Two lifting yokes rise through openings in the deck of an indoor transport robot, and the gap round each must stay closed to fingers and dropped screws at every height. A yoke is a plate of 110 x 816 x 25 mm with 4 mm corners, in an opening of 122 x 828 mm with 9 mm corners; its top stands 8 mm above the underside of the deck sheet when lowered and rises 62 mm from there, and beneath its edges machinery begins 94 mm below that top. Its edges have M3 threads 9 mm deep, 12.5 mm below the top: at ±80, ±240 and ±380 mm from the middle of each long side, and ±20 mm from the middle of each short side; 80 yokes a year need this enclosure.

At the top of the stroke the yoke's upper face is 8 + 62 = 70 mm above the deck's underside. A wall 75 mm high, flush with that face, still reaches 5 mm below the sheet, and when lowered it stays clear of the machinery.

The yoke leaves 6 mm on each side of the opening. Mild steel of 3 mm takes half of that and leaves a constant 3 mm gap, too narrow for a finger.

A closed ring would need a welded and dressed seam. Two identical U-shaped halves need only two bends each, and they go on from the sides. They meet in the middle of the short sides with a 0.5 mm gap. The inside bend radius is 3 mm, so the bends clear the yoke's 4 mm corners.

Eight countersunk M3 screws hold each half. Their heads lie flush, so nothing catches on the deck as the wall slides past. Zinc plating is thin enough for the gap.

The model, in FreeCAD:

```python
"""Yoke skirt. Two halves make a smooth wall round the yoke, which still reaches below the deck at the top of the stroke.
This is one half, drawn about the yoke's middle; z = 0 is the yoke's underside, and its top lies at z = 25."""

import FreeCAD as App
import Part
from FreeCAD import Vector

YOKE = (110, 816, 25)
APRON_T = 3
APRON_H = 75
APRON_SEAM = 0.5
APRON_SCREW_YS = (-380, -240, -80, 80, 240, 380)
APRON_SCREW_X = 20
CLEAR = {3: 3.4, 4: 4.5, 5: 5.5, 6: 6.6, 8: 9, 10: 11, 12: 13.5}
SINK = 2.24  # ISO 10642 head, in diameters


def drilled(shape, points, d, top, depth, way):
    for p in points:
        shape = shape.cut(Part.makeCylinder(d / 2, depth, p + way * top, -way))
    return shape


def countersunk(shape, points, m, top, depth, way):
    shape = drilled(shape, points, CLEAR[m], top, depth, way)
    for p in points:
        shape = shape.cut(Part.makeCone(SINK * m / 2, CLEAR[m] / 2, (SINK * m - CLEAR[m]) / 2, p + way * top, -way))
    return shape


def half_block(x, y, r):
    """Block from the seam to x, y wide, with its two upright edges at x rounded."""
    block = Part.makeBox(x - APRON_SEAM / 2, y, APRON_H, Vector(APRON_SEAM / 2, -y / 2, YOKE[2] - APRON_H))
    corners = [e for e in block.Edges if e.BoundBox.ZLength > APRON_H / 2 and abs(e.CenterOfMass.x - x) < 0.01]
    return block.makeFillet(r, corners)


YOKE_EDGES = [(Vector(1, 0, 0), [Vector(YOKE[0] / 2, y, YOKE[2] / 2) for y in APRON_SCREW_YS]),
              *[(Vector(0, s, 0), [Vector(APRON_SCREW_X, s * YOKE[1] / 2, YOKE[2] / 2)]) for s in (-1, 1)]]  # the screws of one half of the skirt
APRON = (YOKE[0] + 2 * APRON_T, YOKE[1] + 2 * APRON_T)

skirt = half_block(APRON[0] / 2, APRON[1], 2 * APRON_T).cut(half_block(YOKE[0] / 2, YOKE[1], APRON_T))
for way, points in YOKE_EDGES:
    skirt = countersunk(skirt, points, 3, APRON_T, APRON_T, way)

result = skirt
Part.show(result)
```
